- Task: carry heat from a chip to a metal case, one pad for each of two chips in a fanless box.
- Datum: the chip's top face. The case offers a flat 10 x 10 mm face with R1 corners, parallel to it and 1.15 mm away, give or take 0.05 mm.
- Chips: 14 x 14 mm giving 1.3 W, and 9 x 9 mm giving 0.5 W. One pad design for both.
- Lose no more than about 10 K across it.
- The chips are soldered and must not be pressed hard. The circuit board swings into place with the pad already on the case.
- Case at up to about 70 °C, running all year.
- Quantity: 100,000 a year.

A gap that varies by 0.1 mm in all, over soldered chips, calls for something very soft. I choose ceramic-filled silicone sheet of 20 Shore 00. It is tacky enough to stay on the case while the board goes in.

Stock of 1.5 mm in a gap of 1.10 to 1.20 mm is squeezed by 20 to 27%, enough for full contact without a hard push. The outline repeats the case's 10 x 10 mm face with R1 corners, so no material hangs over that face's edge until it is squeezed, and a steel-rule die cuts it. In the 1.15 mm gap the pad bulges about 0.7 mm past the edge all round, which does no harm, since the silicone is an electrical insulator.

With a 3 W/m K grade the larger chip loses 1.3 x 0.00115 / (3 x 0.0001) = 5 K. The smaller one touches only 81 mm² but gives 0.5 W, so it loses about 2.4 K.

CAD program (CadQuery, mm):

```python
"""Thermal pad, drawn unsqueezed. z = 0 is the case's face, and the chip lies below, towards -z."""

import cadquery as cq

PAD_W = 10
PAD_R = 1
PAD_T = 1.5

result = (
    cq.Workplane("XY")
    .rect(PAD_W, PAD_W)
    .extrude(-PAD_T)
    .edges("|Z")
    .fillet(PAD_R)
)
```
